This piece joins a gripper to the turning output of a palletizing arm's last reducer.

- Reducer side: an output disc of 105 mm diameter stands 7 mm out of a fixed case of 122 mm. It has six M10 threads at 38 mm radius, at 60, 90, 120, 240, 270 and 300°.
- The reducer's grease drains through the middle of that disc, and must do so with this piece in place. The disc's face is open to the gears out to 47 mm radius, so this piece also closes the grease in.
- Gripper side: ISO 9409-1-80-6-M8, with six M8 on an 80 circle from 30°, an 8 mm dowel at 0° and a 50 mm recess. Nothing may stand above the face.
- Load: 185 N m of turning torque, 490 N down and 300 N sideways.
- A 6 mm gauge pin must be able to set its angle from the side. The gauge's second pin sits in the fixed housing, at 56.25° (anticlockwise, seen from the reducer) and 71 mm above the end of the output disc.
- Dusty depot with wet cleaning nearby; 300 a year.

Two of the reducer's threads, at 90 and 270°, lie under gripper threads, so I use the other four. At peak torque each M10 has 185 / (4 × 0.038) = 1.2 kN to hold by friction.

The thickness adds up to 31 mm: 12 mm to sink the 10 mm screw heads, 15 mm under them, and a 4 mm socket that centres on the output disc. That socket leaves 3 mm of air to the fixed case. The outside is 124 mm, for a 9.5 mm rim round the disc.

A drain plug sits in the centre recess, sunk 3 mm so that its head ends level with the recess floor. The joint to the output disc is plain metal and would let grease out, so I bed the disc's face in liquid sealant, with a ring of it round each screw. The gauge pin's hole is reamed 10 mm deep into the side, at half the thickness and at 56.25°.

The piece is round, with both faces working, so I turn it on both sides from a sawn C45 blank, then drill and blacken it.

The part in build123d (millimetres):

```python
"""Tool flange. z = 0 is the gripper's face, and +z points to the reducer."""

import math
from typing import NamedTuple
from build123d import *

X, Y, Z = Vector(1, 0, 0), Vector(0, 1, 0), Vector(0, 0, 1)
ADD = Mode.ADD
CUT = Mode.SUBTRACT


def facing(out, x=0, y=0, z=0):
    """The plane through a point whose normal is out."""
    return Plane((x, y, z), x_dir=Y if abs(out.X) == 1 else X, z_dir=out)


def polar(radius, angle):
    return radius * math.cos(math.radians(angle)), radius * math.sin(math.radians(angle))


def ring(pcd, count, start=0):
    return tuple(polar(pcd / 2, start + 360 * k / count) for k in range(count))


def clusters(radius, middles, spread):
    return tuple(polar(radius, middle + turn) for middle in middles for turn in spread)


class Holes(NamedTuple):
    """Holes sunk into a face. With a pitch they are tapped to depth and drilled three pitches deeper; edge breaks their mouths."""
    face: Plane
    at: tuple
    d: float
    depth: float
    pitch: float = 0
    reamed: bool = False
    flat: bool = False
    edge: float = 0


PITCH = {3: 0.5, 4: 0.7, 5: 0.8, 6: 1, 8: 1.25, 10: 1.5, 12: 1.75, 14: 2, 16: 2}
CLEAR = {3: 3.4, 4: 4.5, 5: 5.5, 6: 6.6, 8: 9, 10: 11, 12: 13.5, 14: 15.5}
CENTRE = ((0, 0),)
EDGE = 0.5


def tapped(face, at, size, depth, edge=0):
    return Holes(face, at, size, depth, PITCH[size], edge=edge)


def cleared(face, at, size, depth):
    return Holes(face, at, CLEAR[size], depth)


class Reducer(NamedTuple):
    """Two-stage cycloidal reducer. z = 0 is the seat of its flange, and +z points to the output."""
    name: str
    ratio: float
    kg: float
    flange_d: float
    flange_t: float
    spigot_d: float
    spigot_l: float
    body_d: float
    body_l: float
    carrier_d: float
    face: float
    case_holes: tuple
    case_screw: int
    carrier_holes: tuple
    carrier_screw: int
    cranks: tuple  # angles
    crank_r: float
    sun_d: float
    centre_d: float


J4_RV = Reducer("cycloidal reducer RV-20E, 57:1, 167 N m", 57, 4.7, 145, 21, 120, 17, 122, 44, 105, 51,
                ring(133, 16), 6, clusters(38, (90, 270), (-30, 0, 30)), 10, (0, 180), 29, 24, 28)
PLUG_D, PLUG_PITCH, PLUG_L = 10, 1, 8  # grease plug M10x1
ZERO_PIN = 6  # diameter of the gauge pin that sets the flange's angle


def plugged(name, face, at, length):
    """A grease way of that length, with the thread for its plug."""
    return {f"{name} way": Holes(face, at, 6, length), name: Holes(face, at, PLUG_D, PLUG_L + 2, PLUG_PITCH)}


PLUG_SPOT = 17
TUB_Z = -35  # the seat of the reducer's flange; this and FLANGE_Z are heights from the pivot of the fixed housing
J4_ZERO = Vector(*polar(1, 56.25))  # the fixed housing and this flange each have a hole that way, for a gauge with two pins
FLANGE_D, FLANGE_T, FLANGE_Z, FLANGE_RECESS, FLANGE_PCD = 124, 31, -113, (50, 8), 80
FLANGE_PILOT = FLANGE_Z + FLANGE_T - TUB_Z + J4_RV.face
FLANGE_SINK, FLANGE_PLUG_SINK = 12, 3
FLANGE_SCREWS = tuple(at for k, at in enumerate(J4_RV.carrier_holes) if k % 3 != 1)  # the reducer's other two holes lie under the tool's
FLANGE_HOLES = {
    "tool": tapped(facing(-Z), ring(FLANGE_PCD, 6, 30), 8, 14, EDGE),
    "dowel": Holes(facing(-Z), ring(FLANGE_PCD, 1), 8, 10, reamed=True, edge=EDGE),
    "heads": Holes(facing(-Z), FLANGE_SCREWS, 17.5, FLANGE_SINK, flat=True, edge=EDGE),
    "carrier": cleared(facing(-Z, z=FLANGE_SINK), FLANGE_SCREWS, J4_RV.carrier_screw, FLANGE_T - FLANGE_SINK),
    "plug seat": Holes(facing(-Z, z=FLANGE_RECESS[1]), CENTRE, PLUG_SPOT, FLANGE_PLUG_SINK, flat=True, edge=EDGE),
    **plugged("drain", facing(-Z, z=FLANGE_RECESS[1] + FLANGE_PLUG_SINK), CENTRE, FLANGE_T - FLANGE_PILOT - FLANGE_RECESS[1] - FLANGE_PLUG_SINK),
    "zero": Holes(Plane(J4_ZERO * FLANGE_D / 2 + Z * FLANGE_T / 2, x_dir=Z, z_dir=J4_ZERO), CENTRE, ZERO_PIN, 10, reamed=True, edge=EDGE),
}


def outline(plane, points, radius=0):
    """A polygon on a plane, with round corners."""
    with BuildSketch(plane) as sketch:
        with BuildLine():
            Polyline(*points, close=True)
        make_face()
        if radius:
            fillet(sketch.vertices(), radius)
    return sketch.sketch


def half_section(points, plane=Plane.XY):
    """The half section of a round piece, from (diameter, height) points, for revolve about the plane's normal."""
    return outline(Plane(plane.origin, x_dir=plane.x_dir, z_dir=-plane.y_dir), [(d / 2, z) for d, z in points])


def turn(points, plane=Plane.XY, mode=ADD):
    revolve(half_section(points, plane), Axis(plane.origin, plane.z_dir), mode=mode)


def seats(holes, lift=0):
    """The place of a screw at each hole, lift above the face."""
    return [holes.face.location * Pos(x, y, lift) for x, y in holes.at]


def drill(*patterns):
    """Cuts holes. Threads are plain, at their major diameter."""
    cutters = []
    for holes in patterns:
        core, floor = holes.d - holes.pitch, -holes.depth - 3 * holes.pitch
        below = [(core, -holes.depth), (core, floor)] if holes.pitch else []
        tip = 0 if holes.flat else 0.3 * core
        mouth = [(holes.d + 2 * holes.edge + 0.4, 0.2), (holes.d, -holes.edge)] if holes.edge else [(holes.d, 0.2)]
        section = half_section([(0, 0.2), *mouth, (holes.d, -holes.depth), *below, (0, floor - tip)])
        cutter = Solid.revolve(section.face(), 360, Axis.Z)
        cutters += [cutter.moved(place) for place in seats(holes)]
    add(cutters, mode=CUT)


def turned(section, *patterns):
    """A piece from its outside and its inside (none if it is solid), with its holes."""
    outside, inside = section
    with BuildPart() as piece:
        turn(outside + (inside[::-1] or [(0, outside[-1][1]), (0, outside[0][1])]))
        if patterns:
            drill(*patterns)
    return piece.part


FLANGE_SECTION = ([(FLANGE_D - 2, 0), (FLANGE_D, 1), (FLANGE_D, FLANGE_T - 0.5), (FLANGE_D - 1, FLANGE_T)],
                  [(FLANGE_RECESS[0] + 1, 0), (FLANGE_RECESS[0], 0.5), FLANGE_RECESS, (0, FLANGE_RECESS[1]), (0, FLANGE_T - FLANGE_PILOT),
                   (J4_RV.carrier_d, FLANGE_T - FLANGE_PILOT), (J4_RV.carrier_d, FLANGE_T - 0.5), (J4_RV.carrier_d + 1, FLANGE_T)])

result = turned(FLANGE_SECTION, *FLANGE_HOLES.values())
```
